The solar head of a toy vehicle, about 10 g, has to sit above and ahead of a mounting eye on the gearbox. I need the piece in between, fitted and removed by hand. 300,000 a year.

Datum is the eye's centre, in side view. The eye's neck is 3.8 mm round and lies between two flanges 2.8 mm apart. The gearbox's flat top is 2.4 mm below the centre and runs at least 16 mm to the front and 7 mm to the rear. Two ribs, 1.2 mm wide and 0.4 mm high, cross it 6.8 and 10.5 mm forward. Two thin leads enter through a notch in its middle, 1.4 mm wide and 12.2 mm forward. The head has a downward-facing slot, 3.7 mm long, 2.7 mm wide and 5 mm deep, whose mouth is 22.3 mm forward and 3.6 mm up. Two ribs inside the slot grip whatever enters, and pushing the head on takes up to 7 N. The head must not rock fore and aft.

Everything this piece touches lies in one plane, so it is a flat ABS profile 2.64 mm thick. That fits between the eye's flanges and in the head's slot, and it moulds without slides.

A ring with a 3.3 mm mouth snaps over the 3.8 mm neck. A ring alone would let the head rock, so a saddle above it stands on the gearbox's top with two feet, 15.8 mm apart over their outer edges. The front foot is 1.9 mm wide and stands between the two ribs.

From the saddle an arm runs forward to a tenon 3.64 mm long and 4.6 mm high, which slides into the slot and lets the ribs there do the gripping.

The worst load is the push when the head goes on, not its weight. On the saddle's feet alone it would tip the post over the front foot's outer edge, 9.6 mm ahead of the eye's centre and 12.7 mm from the tenon, and lift the ring with 7 × 12.7 / 9.6 = 9.3 N. The ring's lips catch 0.25 mm a side and hold, by a rough beam sum, 5 N without friction and 10 N with it, so the ring could pop off as the head goes on. The arm therefore has a third foot, 1.9 mm wide, that stands on the gearbox's top 14 to 15.9 mm forward of the eye's centre, ahead of the leads' notch. With it the lift is 7 × 6.4 / 15.9 = 2.8 N, which the lips hold even without friction.

The arm bends most at the third foot, and is 2.5 mm high just behind it: at most 7 × 6.4 / (2.64 × 2.5² / 6) = 16 MPa, which ABS bears twice over. What limits the head's grip is the ring: without friction its lips give way at a push of 5 × 15.9 / 6.4 = 12 N.

CAD program (OpenSCAD, mm):

```openscad
// Vehicle post, in side view: x to the rear, y up. The eye's centre lies at EYE_AT, not at the origin.

$fn = 96;

WALL = 1.2;
SLIP = 0.06;  // sliding seats, on the diameter
LEAD_IN = 0.3;
CASE_TOP = 23.6;
EYE_AT = [3.2, 26];
EYE_NECK_D = 3.8;
HEAD_RIBS = [[14.3, -8.6], [33.2, -5]];
// the head's slot for this post
MORTISE_X = 16.9;
MORTISE_L = 3.7;
MORTISE_W = 2.7;
MORTISE_Z = HEAD_RIBS[0][1];
VEHICLE_HEAD_AT = [-36, 38.2];
SADDLE_ENDS = [-6.4, 9.4];
SADDLE_Y = [28.3, 30.8];
SADDLE_FOOT_W = 1.9;
SADDLE_RING_T = 1;
SADDLE_MOUTH = 3.3;
POST_ARM_W = 3;
POST_T = MORTISE_W - SLIP;
TENON_L = 4.6;
ARM_FOOT_X = -11.75;  // the middle of the arm's own foot, ahead of the leads' notch; it keeps the push on the head from lifting the ring off

tenon_x = VEHICLE_HEAD_AT[0] + MORTISE_X;
head_y = VEHICLE_HEAD_AT[1];

front = SADDLE_ENDS[0];
rear = SADDLE_ENDS[1];
low = SADDLE_Y[0];
high = SADDLE_Y[1];
mouth = head_y + MORTISE_Z;
root = [front + 1, (low + high) / 2];
knee = [tenon_x, mouth - POST_ARM_W / 2];
half = (MORTISE_L - SLIP) / 2;
bend = [tenon_x + 2 * POST_ARM_W, knee[1]];

// An outline from its right half, which runs upward.
function both_sides(points) = concat(
    points,
    [for (i = [len(points) - 1 : -1 : 0]) [-points[i][0], points[i][1]]]
);

function xy(p) = [p[0], p[1]];

// The point at a distance from one point towards another.
function towards(from, to, distance) = from + (to - from) * distance / norm(to - from);

// A corner rounded by a parabola that starts and ends at the given length from it.
function rounded(before, corner, after, length, steps = 16) =
    let (a = towards(corner, before, length), b = towards(corner, after, length))
    [for (i = [0 : steps])
        let (t = i / steps)
        a * pow(1 - t, 2) + corner * 2 * t * (1 - t) + b * pow(t, 2)];

// A face from points [x, y] or [x, y, length of the rounding].
module outline(points) {
    n = len(points);
    polygon([
        for (k = [0 : n - 1])
            let (p = points[k], length = len(p) > 2 ? p[2] : 0)
            each length > 0
                ? rounded(xy(points[(k + n - 1) % n]), xy(p), xy(points[(k + 1) % n]), length)
                : [xy(p)]
    ]);
}

module oblong(at, length, width, rounding = 0) {
    translate(at)
        outline([for (c = [[-1, -1], [1, -1], [1, 1], [-1, 1]])
            [c[0] * length / 2, c[1] * width / 2, rounding]]);
}

module saddle() {
    translate(EYE_AT)
        circle(EYE_NECK_D / 2 + SADDLE_RING_T);
    outline([[front, low], [rear, low], [rear, high, 1], [front, high, 1]]);
    for (x = [front + SADDLE_FOOT_W / 2, rear - SADDLE_FOOT_W / 2])
        oblong([x, (CASE_TOP + high - 1) / 2], SADDLE_FOOT_W, high - 1 - CASE_TOP);
}

module arm() {
    hull()
        for (p = [bend, root])
            translate(p)
                circle(d = high - low);
    oblong([(knee[0] + bend[0]) / 2, knee[1]],
           abs(knee[0] - bend[0]) + 2 * half + WALL, POST_ARM_W, 0.5);
    oblong([ARM_FOOT_X, (CASE_TOP + knee[1]) / 2], SADDLE_FOOT_W, knee[1] - CASE_TOP);
}

module tenon() {
    translate([tenon_x, mouth])
        polygon(both_sides([
            [half, -1],
            [half, TENON_L - 2 * LEAD_IN],
            [half - LEAD_IN, TENON_L]
        ]));
}

module eye_opening() {
    translate(EYE_AT) {
        circle(d = EYE_NECK_D + SLIP / 2);
        polygon(both_sides([
            [EYE_NECK_D, -EYE_NECK_D],
            [EYE_NECK_D, -2.1],
            [SADDLE_MOUTH / 2 + LEAD_IN, -2.1],
            [SADDLE_MOUTH / 2, -1.4],
            [SADDLE_MOUTH / 2, 0]
        ]));
    }
}

module post() {
    linear_extrude(height = POST_T, center = true)
        difference() {
            union() {
                saddle();
                arm();
                tenon();
            }
            eye_opening();
        }
}

post();
```
